- Supports the left edge of a circuit board 1.5 to 3.2 mm thick, level within micrometres, in a measuring station.
- Datum: seat plane on the frame (height 0) and the line of its two M4 threads, 95 mm apart, at least 9 mm deep. "In" is toward the board.
- Seats: two pads, from 38.5 to 61 mm either side of the middle.
- Board: underside at 29.6 mm, edge 3.175 mm in from the line. Only its outer 4 mm may be touched.
- A loose strip presses the board from above. Its M4 thumbscrews stand on the line, 38 mm either side of the middle. Two M3 support screws stand 3 mm out, 30 mm either side.
- Thumbscrews pull up to 250 N each.
- The board slides in lengthwise. 100 a year.

Height is what matters here, so the rail is one solid bar of 6061, milled and anodised, with nothing adjustable under the board. It is 122 mm long and covers both pads.

- The ledge is 29.6 mm up in a rail 31 mm high. Its 1.4 mm depth is less than the thinnest board, so the strip always presses on the board first.
- The rail's inner face is 6.35 mm from the screw line. It carries 3.175 mm of the board, inside the 4 mm allowed, and leaves 0.4 mm beside the edge for sliding.
- M4 × 30 screws hold it from above. Their heads sit in counterbores 10 mm deep, well under the board, and 9 mm of thread enters the seat.
- The thumbscrew threads are 12 mm deep, three diameters, as they are used daily.
- The outer corners are rounded by 2 mm for the hand.

The model, in OpenSCAD:

```openscad
// Left rail. The screw line is x = 0, and the card lies toward -x.

$fn = 96;
eps = 0.01;

COARSE = [[3, 0.5], [4, 0.7]];  // thread diameter, pitch
CLEAR = 4.5;
CHIP_ROOM = 2;  // pitches drilled beyond the tap
DEPTH = 122;
RAIL_IN = 6.35;  // screw line to inner face
RAIL_SCREW_Y = 47.5;
THUMB_Y = 38;
RAIL_W = 12.3;
RAIL_H = 31;
RAIL_R = 2;
LEDGE_W = 3.6;
LEDGE_DEPTH = 1.4;  // cards of 1.5 to 3.2 mm stand proud, so the strip squeezes them
HEELS = [[3, -30], [3, 30]];  // screws under the strip, backed out level with the card's top so that it lies flat
HEEL_TAP = 9;
RAIL_GRIP = 21;
RAIL_CBORE = 7.5;
RAIL_TAP = 12;

module rod(d, z0, z1) {
    translate([0, 0, z0])
        cylinder(d = d, h = z1 - z0);
}

// A drilled hole down from z0, at full size as far as z1, with its point.
module blind(d, z0, z1) {
    rotate_extrude()
        polygon([
            [0, z1 - 0.3 * d],
            [d / 2, z1],
            [d / 2, z0 + eps],
            [0, z0 + eps]
        ]);
}

module tapped(d, z0, z1) {
    pitch = lookup(d, COARSE);
    rod(d, z1, z0 + eps);
    blind(d - pitch, z0, z1 - CHIP_ROOM * pitch);
}

module rail_profile() {
    hull() {
        translate([-RAIL_IN, -DEPTH / 2])
            square([RAIL_W - RAIL_R, DEPTH]);
        for (side = [-1, 1])
            translate([RAIL_W - RAIL_IN - RAIL_R, side * (DEPTH / 2 - RAIL_R)])
                circle(r = RAIL_R);
    }
}

module rail() {
    difference() {
        linear_extrude(height = RAIL_H)
            rail_profile();

        translate([-RAIL_IN, 0, RAIL_H])
            cube([2 * LEDGE_W, DEPTH + 2 * eps, 2 * LEDGE_DEPTH], center = true);

        for (side = [-1, 1])
            translate([0, side * RAIL_SCREW_Y, 0]) {
                rod(CLEAR, -eps, RAIL_H + eps);
                rod(RAIL_CBORE, RAIL_GRIP, RAIL_H + eps);
            }

        for (side = [-1, 1])
            translate([0, side * THUMB_Y, 0])
                tapped(4, RAIL_H, RAIL_H - RAIL_TAP);

        for (p = HEELS)
            translate(p)
                tapped(3, RAIL_H, RAIL_H - HEEL_TAP);
    }
}

rail();
```
